A soft pouch cell lies under the circuit of a hand-held sculpture and must carry none of its load. Design the part between them. Datum: middle of the cell, on the floor it lies on; X right, Y rear.

- Cell: 50 x 80 x 4 mm, with 0.7 mm to swell. Its two leads leave the rear edge near X 20.5.
- The breadboard above, 55 x 82.5 mm, has its underside at Z 5.5 and its top at Z 14.8. Barbs press it down with about 40 N; its ends need stops.
- The floor's long sides fold up into a trough of 0.8 mm sheet, 55.4 mm wide inside, which bears the barbs. Between them its walls end at Z 4.7 and can carry the part: from Y -21 to 21 at the right, from Y -5 to 21 at the left. A sleeve round the trough has windows there.
- A sensor board's tongue, 5 x 1.6 mm, arrives at X -10.9, Y -43, underside at Z 17.3. It must not lift.
- A light strip, 12.5 x 4 mm, passes the rear end near X -16, Z 32, rising, and needs guiding.
- Its three-core lead, 3.6 mm wide, leaves over the breadboard's rear edge and must be anchored by a 2.5 mm cable tie.
- One a year, indoors.

The 40 N has to go round the cell, so the part is a table: a plate of 0.8 mm PET on six skirts bent down to the floor. They stand 0.3 mm clear of the cell's edges and hold the plate 4.7 mm up, which leaves the 0.7 mm for swelling. Ears stand out at both long sides and lie on the trough's low walls, with 0.2 mm of play at each end.

Four tabs bend up at the breadboard's ends, with 0.2 mm of play at each end. The front left one is taller and has a slot for the sensor board's tongue, with 0.1 mm above and below it.

The rear left tab grows into a post with a closed eye round the strip, 0.4 mm clear. A tongue 5 mm wide is cut from this post and bent outward, level with the breadboard's top. It is waisted to the lead's 3.6 mm, so the tie can't slip along it.

One laser-cut blank and plain warm bends give all of this.

The part in build123d (millimetres):

```python
"""Cell cover. Its origin is the middle of the plate, halfway through the sheet: 5.1 mm above the brief's datum, with the same X and Y.

COVER, SENSOR and FRONT are placed in the whole sculpture, whose origin lies 9 mm behind the datum and 1.3 mm below it.
"""

import math
from functools import cache
from typing import NamedTuple
from build123d import *

SHEET = 0.5  # thickness of the sleeve, which passes under the floor
HALF = SHEET / 2
SLIT = 0.8
CORNER_R = 1  # on the stiffer corners that a hand meets
COLUMN_T = 0.8  # thickness of this part's sheet, and of the floor's
COLUMN_HALF = COLUMN_T / 2
FLOOR = 51  # middle of the floor to each fold, where its sheet rises as a front and a rear panel that lead the strip
FOLD_R = 2
FRONT_ROWS = [(FLOOR, 74, FOLD_R), (12, 22, 60), (15, 26, 60), (44, -15.5, 60), (85, 29.5, 25)]
REAR_ROWS = [(FLOOR, 88, FOLD_R), (14, 10, 120), (14, 15, 75), (50, -20, 80)]
NECK_AT = 250  # along the blank of floor and panels, where the panels stop narrowing
BRIDGE_W = 10
BRIDGE_GRIP = 0.15
BULKHEAD_Z = 108
BREAD_L, BREAD_W, BREAD_H, BREAD_Y = 82.5, 55, 8.5, -9  # standard half size
BACKING = 0.8
CELL_T = 4
CELL_W = 50
CELL_L = 80
SWELL = 0.7  # free height over the cell
CELL_Z = SHEET + COLUMN_T
COVER_Z = CELL_Z + CELL_T + SWELL
BREAD_Z = COVER_Z + COLUMN_T + BACKING
BREAD_TOP = BREAD_Z + BREAD_H
TROUGH_R = 1.2
TROUGH_PLAY = 0.2
TROUGH_SIDE = BREAD_W / 2 + TROUGH_PLAY + COLUMN_HALF
COVER_PLAY = 0.3
END_SKIRTS, SIDE_SKIRT = {-1: (-4, 13), 1: (-10, 13)}, (22, 38)  # the cover stands on the floor all round the cell
STOP_X, STOP_W, STOP_H = 19, 10, 7  # tabs at the breadboard's ends
POST_W, EYE_RIM, EYE_PLAY = 13, 3.5, 0.4  # one of them rises to an eye for the strip's tail
HOLD_RIM, HOLD_PLAY = 3.5, 0.1  # another, and a wall of the trough, have a slot that holds the sensor board down
ANCHOR_W, ANCHOR_L, ANCHOR_AT = 5, 11, 7.5  # a tongue bent out of the post, level with the breadboard: the strip's lead is tied to it
WINDOW_L = 42
FRONT_PIXELS = 16
PIXEL_PITCH = 1000 / 60
TUBE_W = 12.5
TUBE_T = 4
STRIP_R = 20  # the least radius that the strip bears
RUN_Z, RISER_Y = 31.5, -48
RUN_OFFSET, RUN_SKEW = 13.8, 3.5
TAIL_ROWS = [(22, 57, STRIP_R, 10)]  # the tail springs against the rear panel
TAIL_END = 54
LIFT_L, LIFT_ANGLE, LIFT_R = 25, 6, 60  # a capped end stands off its panel
GRID = 2.54
ROWS = 30
COLUMNS = dict(zip("abcdefghij", [k * GRID for k in (-5.5, -4.5, -3.5, -2.5, -1.5, 1.5, 2.5, 3.5, 4.5, 5.5)]))
PCB = 1.6
PCB_Z = BREAD_TOP + GRID
SENSOR_W = 18
SENSOR_L = 30
SIDE_TONGUE, FRONT_TONGUE = (3, 11.5), (5, 4.5)  # across and along; they reach through the slots, and the first carries the charging socket
SENSOR_ROW = 6
SENSOR_HEADER_X = 6
SENSOR_HEADER_Y = -0.65
CORE_D = 1.2
TIE_W = 2.5
LEAD_W = 3 * CORE_D
FAR = 600


class Bend(NamedTuple):
    """A rolled bend. start lies on the line where it begins, with x across it."""
    start: Location
    angle: float
    radius: float

    @property
    def width(self):
        return math.radians(abs(self.angle)) * self.radius

    def roll(self, part=1.0):
        axis = self.start * Pos(Z=math.copysign(self.radius, self.angle))
        return axis * Rot(Y=-self.angle * part) * Pos(X=-self.width * part) * axis.inverse()


def bends(rows, side=1, start=Location()):
    """The bends of rows, one after the other toward +x or -x of the blank."""
    chain, start = [], start * Rot(Z=90 - 90 * side)
    for run, angle, radius, *skew in rows:
        skew = sum(skew)
        chain.append(Bend(start * Pos(X=run) * Rot(Z=-side * skew), angle, radius))
        start = start * Pos(X=run + chain[-1].width / math.cos(math.radians(skew)))
    return chain


def folded(chain, x, y=0, z=0):
    """Where a spot of the blank lies once the sheet is formed."""
    spot, place = Pos(x, y, z), Location()
    for bend in chain:
        place = place * bend.roll(min(max((bend.start.inverse() * spot).position.X / bend.width, 0), 1))
    return place * spot


def patch(x0, x1, y0=-FAR, y1=FAR):
    return Face(Wire.make_polygon([(x0, y0), (x1, y0), (x1, y1), (x0, y1)]))


def within(faces, window):
    return [part for face in faces if (common := face.intersect(window)) for part in common.faces()]


def wrapped(face, angle, radius, z0, z1):
    """A face that lies across a bend, wrapped on the bend's cylinder."""
    r, box = math.copysign(radius, angle), face.bounding_box()

    def lay(p, z):
        return Vector((r - z) * math.sin(p.X / r), p.Y, r - (r - z) * math.cos(p.X / r))

    def trace(edge, z):
        span = edge.bounding_box().size
        if span.X < 1e-5:
            return Edge.make_line(lay(edge @ 0, z), lay(edge @ 1, z))
        count = 8 + round(12 * span.X / radius)
        return Edge.make_spline([lay(edge @ (k / count), z) for k in range(count + 1)])

    corners = [(box.min.Y - 1, z0), (box.max.Y + 1, z0), (box.max.Y + 1, z1), (box.min.Y - 1, z1)]
    section = Face(Wire.make_polygon([lay(Vector(-0.5, y), z) for y, z in corners]))
    body = Solid.revolve(section, abs(angle) + math.degrees(1 / radius), Axis((0, 0, r), (0, -r, 0)))
    points, triangles = face.tessellate(0.1)
    widest = max(triangles, key=lambda t: (points[t[1]] - points[t[0]]).cross(points[t[2]] - points[t[0]]).length)
    inside = lay(sum((points[k] for k in widest), Vector()) / 3, (z0 + z1) / 2)
    for wire in face.wires():
        knife = Shell([Face.make_surface_from_curves(trace(e, z0 - HALF), trace(e, z1 + HALF)) for e in wire.edges()])
        body = next(part for part in body.split(knife, keep=Keep.ALL).solids() if part.is_inside(inside))
    return body


def formed(faces, chain, z0=-HALF, z1=HALF):
    """The solids that faces of a blank become under a chain of bends."""
    def flat(parts):
        return [place * Pos(Z=z0) * Solid.extrude(part, (0, 0, z1 - z0)) for part in parts]

    solids, place = [], Location()
    for bend in chain:
        solids += flat(within(faces, bend.start * patch(-FAR, 0)))
        for zone in within(faces, bend.start * patch(0, bend.width)):
            solids.append(place * bend.start * wrapped(bend.start.inverse() * zone, bend.angle, bend.radius, z0, z1))
        faces, place = within(faces, bend.start * patch(bend.width, FAR)), place * bend.roll()
    return solids + flat(faces)


def regions(blank, chains, fingers=()):
    """A blank parted into its two halves and the fingers that bend on their own, each with its chain."""
    rest = blank.cut(*[window for window, _ in fingers]) if fingers else blank
    halves = [(within(rest.faces(), patch(0, side * FAR)), chain) for side, chain in chains.items()]
    return halves + [(within(blank.faces(), window), chain) for window, chain in fingers]


def sheet_piece(parts, z0=-HALF, z1=HALF):
    first, *others = [solid for faces, chain in parts for solid in formed(faces, chain, z0, z1)]
    return first.fuse(*others, glue=True, tol=1e-4)


def tangent(chain, x, lift=0, way=1):
    """The line of a flat stretch, seen from the side."""
    spot = folded(chain, x, 0, lift)
    return Axis(spot.position, spot.x_axis.direction * way)


def meet(a, b):
    """How far along line a it crosses line b."""
    return (b.position - a.position).cross(b.direction).Y / a.direction.cross(b.direction).Y


def solve(error, low, high):
    for _ in range(30):
        middle = (low + high) / 2
        low, high = (middle, high) if error(middle) * error(low) > 0 else (low, middle)
    return middle


def end_of(rows):
    return sum(run + math.radians(abs(angle)) * radius for run, angle, radius in rows)


def panel_at(side, z, face=-COLUMN_HALF):
    """How far along the blank a face of a panel reaches a height."""
    return solve(lambda x: (COLUMN * folded(PANELS[side], side * x, 0, face)).position.Z - z, FLOOR, NECK_AT)


COLUMN = Pos(Z=SHEET + COLUMN_HALF) * Rot(Z=90)
PANELS = {-1: bends(FRONT_ROWS, -1), 1: bends(REAR_ROWS)}
FRONT_BRIDGE, REAR_BRIDGE = [panel_at(side, BULKHEAD_Z, 0) - BRIDGE_W / 2 for side in PANELS]


class Length(NamedTuple):
    """A length of LED strip, with its line in the flat. Data runs toward +x."""
    place: Location
    line: Location
    runs: dict
    first: float
    pixels: int

    @property
    def ends(self):
        return {-1: self.first, 1: self.first + self.pixels * PIXEL_PITCH}

    def at(self, x, y=0, z=0):
        spot = self.line * Pos(x, y)
        return folded(self.runs[1 if spot.position.X > 0 else -1], spot.position.X, spot.position.Y, z) * Rot(spot.orientation)


def following(here, lines, length):
    """The rows that lead a strip from line to line, and lift its end off the last."""
    rows = []
    for line, radius in lines:
        turn = math.atan2(here.direction.cross(line.direction).Y, here.direction.dot(line.direction))
        corner, setback = meet(here, line), radius * math.tan(abs(turn) / 2)
        rows.append((corner - setback, math.degrees(turn) * math.copysign(1, -length), radius))
        here = Axis(here.position + here.direction * corner + line.direction * setback, line.direction)
    return rows + [(abs(length) - end_of(rows) - LIFT_L, LIFT_ANGLE, LIFT_R)]


def front_length():
    """The strip's course: down the front panel, back over the breadboard, and up to its tail."""
    level, first = RUN_Z - COLUMN.position.Z, TAIL_END - FRONT_PIXELS * PIXEL_PITCH
    rows = following(Axis((0, 0, level), (-1, 0, 0)), [
        (Axis((RISER_Y, 0, 0), (0, 0, 1)), STRIP_R),
        (tangent(PANELS[-1], -FRONT_BRIDGE, ON_PANEL, -1), 2 * STRIP_R),
        (tangent(PANELS[-1], -NECK_AT, ON_PANEL, -1), FRONT_ROWS[3][2] + ON_PANEL),
    ], first)
    return Length(Pos(Z=level) * COLUMN, Pos(Y=RUN_OFFSET) * Rot(Z=RUN_SKEW), {-1: bends(rows, -1), 1: bends(TAIL_ROWS)}, first, FRONT_PIXELS)


ON_PANEL = COLUMN_HALF + TUBE_T / 2 - BRIDGE_GRIP
FRONT = front_length()


def row_y(row):
    return (row - (ROWS + 1) / 2) * GRID


COVER = Pos(0, BREAD_Y, COVER_Z + COLUMN_HALF)
SENSOR = Pos(COLUMNS["b"] - SENSOR_HEADER_X, BREAD_Y + row_y(SENSOR_ROW) - SENSOR_HEADER_Y, PCB_Z)
SIDE_HOLD = SENSOR.position.Y + (SENSOR_L - SIDE_TONGUE[1]) / 2  # the middles of the board's two tongues
FRONT_HOLD = SENSOR.position.X + (SENSOR_W - FRONT_TONGUE[0]) / 2
SOCKET_WALL_L = SIDE_TONGUE[1] + 2 * HOLD_RIM


def flange(height):
    """The length of blank that a square bend turns into a flange of that height."""
    return height + TROUGH_R * (math.pi / 2 - 1)


STOP_FACE = BREAD_L / 2 + TROUGH_PLAY
SIDE_ROOT, END_ROOT, STOP_ROOT = [face + COLUMN_HALF - TROUGH_R for face in (CELL_W / 2 + COVER_PLAY, CELL_L / 2 + COVER_PLAY, STOP_FACE)]
POST_X, HOLD_Z = (POST_W - STOP_W) / 2 - STOP_X, PCB_Z - COVER.position.Z
STOPS = [(-1, FRONT_HOLD, FRONT_TONGUE[0] + 2 * HOLD_RIM, HOLD_Z + PCB + HOLD_RIM), *[(way, STOP_X, STOP_W, STOP_H) for way in (-1, 1)], (1, POST_X, POST_W, STOP_H)]
ANCHOR_ROOT = STOP_ROOT + flange(BREAD_TOP - COLUMN_HALF - TROUGH_R - COVER.position.Z)
ANCHOR = bends([(STOP_ROOT, 90, TROUGH_R), (ANCHOR_ROOT - STOP_ROOT - flange(TROUGH_R), -90, TROUGH_R)], start=Rot(Z=90))


def eye_corners():
    """The least and the most x and height at which the strip passes through the post."""
    def spot(x, y, z):
        return (FRONT.place * FRONT.at(x, y, z)).position - COVER.position
    corners = [(u * TUBE_W / 2, v * TUBE_T / 2, STOP_FACE + w * COLUMN_T) for u in (1, -1) for v in (1, -1) for w in (0, 1)]
    spots = [spot(solve(lambda x: spot(x, y, z).Y - face, 0, TAIL_END), y, z) for y, z, face in corners]
    return [(pick(p.X for p in spots) + way * EYE_PLAY, pick(p.Z for p in spots) + way * EYE_PLAY) for pick, way in ((min, -1), (max, 1))]


@cache
def cover_blank():
    skirt, (near, far) = flange(COVER.position.Z - CELL_Z), SIDE_SKIRT
    (x0, y0), (x1, y1) = [(x, STOP_ROOT + flange(z)) for x, z in eye_corners()]
    with BuildSketch() as blank:
        Rectangle(2 * SIDE_ROOT, 2 * END_ROOT)
        for way, front in ((1, -WINDOW_L / 2), (-1, SIDE_HOLD - BREAD_Y + SOCKET_WALL_L / 2)):  # its ears lie on the trough's sides, between the barbs
            with Locations((way * SIDE_ROOT, (front + WINDOW_L / 2) / 2)):
                RectangleRounded(2 * (TROUGH_SIDE + 2 - SIDE_ROOT), WINDOW_L / 2 - front - 2 * TROUGH_PLAY, CORNER_R)
        with GridLocations(0, near + far, 1, 2):
            Rectangle(2 * (SIDE_ROOT + skirt), far - near)
        for way, (left, right) in END_SKIRTS.items():
            with Locations(((left + right) / 2, way * END_ROOT)):
                Rectangle(right - left, 2 * skirt)
        for way, x, width, height in STOPS:
            with Locations((x, way * STOP_ROOT)):
                RectangleRounded(width, 2 * flange(height), CORNER_R)
        with Locations((FRONT_HOLD, -STOP_ROOT - flange(HOLD_Z + PCB / 2))):
            Rectangle(FRONT_TONGUE[0] + 2 * TROUGH_PLAY, PCB + 2 * HOLD_PLAY, mode=Mode.SUBTRACT)
        with Locations((POST_X, (STOP_ROOT + y0) / 2)):
            Rectangle(POST_W, y0 - STOP_ROOT)
        with Locations(((x0 + x1) / 2, (y0 + y1) / 2)):
            RectangleRounded(x1 - x0 + 2 * EYE_RIM, y1 - y0 + 2 * EYE_RIM, EYE_RIM)
            RectangleRounded(x1 - x0, y1 - y0, EYE_PLAY, mode=Mode.SUBTRACT)
        with Locations((POST_X, ANCHOR_ROOT + ANCHOR_L / 2)):  # the lead passes the post where the tongue is cut from it
            RectangleRounded(ANCHOR_W + 2 * SLIT, ANCHOR_L + 2 * SLIT, SLIT / 3, mode=Mode.SUBTRACT)
        with Locations((POST_X, ANCHOR_ROOT + ANCHOR_L / 2 - SLIT)):
            RectangleRounded(ANCHOR_W, ANCHOR_L + 2 * SLIT, SLIT / 3)
        with Locations(*[(POST_X + way * ANCHOR_W / 2, ANCHOR_ROOT + ANCHOR_AT) for way in (1, -1)]):  # a waist for the tie
            Rectangle(ANCHOR_W - LEAD_W, TIE_W + 2 * HOLD_PLAY, mode=Mode.SUBTRACT)
    return blank.sketch


def cover_regions():
    def square(turn, root, angle):
        return bends([(root, angle, TROUGH_R)], start=Rot(Z=turn))
    (near, far), clear, fingers = SIDE_SKIRT, HALF, []
    for way, (left, right) in END_SKIRTS.items():
        fingers += [(patch(way * SIDE_ROOT, way * FAR, end * (near - clear), end * (far + clear)), square(90 - 90 * way, SIDE_ROOT, -90)) for end in (1, -1)]
        fingers.append((patch(left - clear, right + clear, way * END_ROOT, way * (STOP_ROOT + STOP_H)), square(90 * way, END_ROOT, -90)))
    for way, x, width, _ in STOPS:
        fingers.append((patch(x - width / 2 - clear, x + width / 2 + clear, way * STOP_ROOT, way * FAR), square(90 * way, STOP_ROOT, 90)))
    post, _ = fingers.pop()
    tongue = Pos(POST_X, ANCHOR_ROOT) * patch(-(ANCHOR_W + SLIT) / 2, (ANCHOR_W + SLIT) / 2, -SLIT / 2, ANCHOR_L + SLIT / 2)
    fingers += [(post.fuse(patch(-FAR, 0, STOP_ROOT + 2 * STOP_H, FAR)) - tongue, ANCHOR[:1]), (tongue, ANCHOR)]
    return regions(cover_blank(), {-1: [], 1: []}, fingers)


with BuildPart() as cover:
    add(sheet_piece(cover_regions(), -COLUMN_HALF, COLUMN_HALF))

result = cover.part
```
